When a fume enclosure's sash is lifted, a bought magnetic catch on the control pod holds it open, and this part carries that catch on the pod's flat steel face. The catch is 50 mm wide, 26 mm deep and 16 mm high with two M4 threads 32 mm apart in its base; the plane of its base meets the pod's face at 71 degrees, measured below the base, and from that meeting line the threads lie 22 mm out and the lifted sash 37 mm out. The sash bears a 2 mm steel strike plate for the catch to hold, so the plate's face lies 35 mm out. The catch pulls with 30 N, away from the pod and 8 mm above its base, and its distance to the sash must be adjustable because its poles float by only 1 mm; it is wiped with mild detergent, and we need 400 a year.

A bent angle brings the catch square to the sash although the pod's face slopes. It is 1.9 mm DC01 steel, laser cut, bent to 71 degrees between its legs, spot-welded to the pod and powder coated with it.

The shelf is 32 mm long and 46 mm wide. It stops 5 mm short of the lifted sash, so only the catch reaches forward to it. The foot runs 20 mm down the pod's face, which gives room for the welds.

The pull tries to bend the foot off the pod. Even taken at the foot's far end, 19 mm below the shelf, the stress is 30 x (8 + 19) / (46 x 1.9² / 6) = 29 MPa, low for mild steel.

Two slots, 4.5 mm wide and 8.5 mm long, take the catch's M4 screws from below. They let it slide 2 mm either way, so it can be set until the poles meet the strike plate within their float. The shelf's free corners are rounded to 3 mm.

The part in CadQuery (millimetres):

```python
"""Catch bracket. Its shelf stands square to the lifted sash; the slots let the catch be set against its strike."""

from math import atan2, asin, cos, degrees, radians, sin, tan
import cadquery as cq

DECK_T = 1.9
M4_HOLE = 4.5
CEILING = 600
FRONT_X, LEAN = 503, 10  # the front plane at the ceiling, and its slope
LEAF = 9.5
TOP_AXIS = 76
MID_AXIS = 336
AJAR = 7
HINGE_T = 3.5
MAGNET_S = 222
MAGNET_H = 7
CATCH_DEEP = 26
CATCH_PITCH = 32
STRIKE_W = 12
STRIKE_T = 1.2
LIFT_STRIKE_T = 2
BRACKET_UP, BRACKET_L, BRACKET_W, BRACKET_FOOT = 94, 32, 46, 20  # on the pod, for the catch that holds the lifted sash
HOUSING_L = 505
POD_FOOT = 41
POD_LEAN = 10
POD_Z = 602
BOARD_UP = 55
BUMPER_UP = 15
BUMPER_D = 20
BUMPER_TIP = 15.5
BUMPER_H = 10
BUMPER_R = 3


def pos(x, y, z=0):
    return cq.Location((x, y, z))


def position(frame):
    return cq.Vector(frame.toTuple()[0])


def swung(frame, angle):
    """The frame of a sash leaf that has swung outward on its hinges."""
    return frame * pos(0, 0, AXIS_OUT) * cq.Location((0, 0, 0), (1, 0, 0), -angle) * pos(0, 0, -AXIS_OUT)


def lift_to_bumpers():
    """How far the folded sash swings until the lower leaf meets the bumpers' rounded rims."""
    slant = atan2((BUMPER_D - BUMPER_TIP) / 2, BUMPER_H)
    rim = BUMPER_TIP / 2 + BUMPER_R * (tan(slant) - 1 / cos(slant))
    bumper = CONTROLS * pos(0, BUMPER_UP - BOARD_UP - rim, BUMPER_H - BUMPER_R)
    reach = position(bumper) - position(UPPER * pos(0, 0, AXIS_OUT))
    return degrees(atan2(reach.x, -reach.z) - asin((STRIKE_T + MAGNET_H + LEAF - HINGE_T + BUMPER_R) / reach.Length)) - LEAN


SLOPE = cq.Plane((0, 0, 0), xDir=(0, 1, 0), normal=(cos(radians(LEAN)), 0, sin(radians(LEAN))))
FRONT = pos(FRONT_X, 0, CEILING) * cq.Location(SLOPE)
AXIS_OUT = LEAF + HINGE_T
UPPER = FRONT * pos(0, -TOP_AXIS)
POD = pos(HOUSING_L, 0, POD_Z)
POD_FACE = cq.Plane((POD_FOOT, 0, 0), xDir=(0, 1, 0), normal=(cos(radians(POD_LEAN)), 0, -sin(radians(POD_LEAN))))
CONTROLS = POD * cq.Location(POD_FACE) * pos(0, BOARD_UP)
FOLD = round(180 - AJAR - degrees((STRIKE_T + MAGNET_H - 2 * HINGE_T) / (MAGNET_S - STRIKE_W / 2)), 2)
LIFT = round(lift_to_bumpers(), 1)
RAISED = swung(swung(UPPER, LIFT) * pos(0, TOP_AXIS - MID_AXIS), AJAR + FOLD)  # the lower leaf, folded and lifted
BRACKET_ROOT = position(RAISED.inverse * CONTROLS * pos(0, BRACKET_UP - BOARD_UP))
BRACKET_CATCH = -BRACKET_ROOT.z - LIFT_STRIKE_T - CATCH_DEEP / 2

lean = radians(360 - LEAN - LIFT - AJAR - FOLD - POD_LEAN)
foot_x, foot_z = BRACKET_FOOT * sin(lean), -BRACKET_FOOT * cos(lean)
inner_x = DECK_T * cos(lean) / (1 - sin(lean))  # the inside corner of the bend

section = [
    (BRACKET_L, 0),
    (0, 0),
    (foot_x, foot_z),
    (foot_x + DECK_T * cos(lean), foot_z + DECK_T * sin(lean)),
    (inner_x, -DECK_T),
    (BRACKET_L, -DECK_T),
]
bracket = (
    cq.Workplane("XZ", origin=(0, BRACKET_W / 2, 0))
    .polyline(section)
    .close()
    .extrude(BRACKET_W)
    .edges(cq.selectors.NearestToPointSelector((inner_x, 0, -DECK_T)))
    .fillet(DECK_T)
    .edges(cq.selectors.NearestToPointSelector((0, 0, 0)))
    .fillet(2 * DECK_T)
    .edges("|Z")
    .edges(">X")
    .fillet(3)
)

slots = (
    cq.Workplane("XY")
    .pushPoints([(BRACKET_CATCH, -CATCH_PITCH / 2), (BRACKET_CATCH, CATCH_PITCH / 2)])
    .slot2D(4 + M4_HOLE, M4_HOLE)
    .extrude(-DECK_T)
)

result = bracket.cut(slots)
```
